Two arms of an octocopter each need a guide for a sensor line up to 14 mm thick, which runs parallel to the arm and may pull with 50 N in any direction. The arm is a carbon tube of 50 mm outside diameter that must not be drilled for this; the guide sits 260 mm outboard of the arm's hinge, and the crew wants to be able to shift it along the tube with one screwdriver. It lives outdoors, and 100 are needed a year.

Since the tube can't be drilled, the guide is a split band that grips it. It is sintered from PA12 powder, which makes band, ears and eye in one piece without a tool.

The band is 42 mm long and 57 mm outside, so its wall is 3.5 mm. One 2.9 mm thread-forming screw closes a 1.5 mm slit: the upper ear has a clearance hole and a seat for the head, the lower one a 2.3 mm pilot.

The eye lies on the side away from the slit, with its axis along the tube. Its 16 mm bore leaves 1 mm all round the thickest line, and its ring is 5 mm thick and 10 mm long. It joins the band over a neck about 8.4 mm wide. A sideways pull of 50 N, 12 mm away, bends that neck with 50 × 12.3 / 118 = 5 MPa, little for this nylon. The grip on the tube is to be tested.

The part in CadQuery (millimetres):

```python
"""Eye collar."""

import cadquery as cq

CLEAR = {3: 3.4, 4: 4.5, 5: 5.5, 6: 6.6, 8: 9}  # clearance holes
TUBE_D = 50
COLLAR_L, COLLAR_D, COLLAR_SLIT, COLLAR_EAR, COLLAR_SCREW_Y, COLLAR_SEAT = 42, 57, 1.5, 6, 31, 2
EYE_D, EYE_BORE, EYE_L, EYE_AT = 26, 16, 10, (38, 14)
eye = True

ear = COLLAR_SLIT / 2 + COLLAR_EAR
collar = cq.Workplane("YZ").circle(COLLAR_D / 2).extrude(COLLAR_L / 2, both=True)
collar = collar.union(
    cq.Workplane("XY")
    .box(COLLAR_L, 14, 2 * ear)
    .edges("|X")
    .fillet(2)
    .translate((0, -COLLAR_SCREW_Y + 2, 0))
)
if eye:
    collar = collar.union(
        cq.Workplane("YZ")
        .pushPoints([EYE_AT])
        .circle(EYE_D / 2)
        .circle(EYE_BORE / 2)
        .extrude(EYE_L / 2, both=True)
    )
collar = collar.cut(cq.Workplane("YZ").circle(TUBE_D / 2).extrude(COLLAR_L / 2, both=True))
collar = collar.cut(
    cq.Workplane("XY").box(COLLAR_L, COLLAR_D, COLLAR_SLIT).translate((0, -COLLAR_D / 2, 0))
)

screw = cq.Workplane("XY", origin=(0, -COLLAR_SCREW_Y, 0))
collar = (
    collar
    .cut(screw.circle(2.3 / 2).extrude(-ear))  # pilot of the thread-forming screw
    .cut(screw.circle(CLEAR[3] / 2).extrude(ear))
    .cut(screw.workplane(offset=COLLAR_SLIT / 2 + COLLAR_SEAT).circle(3.2).extrude(COLLAR_D))
)

result = collar
```
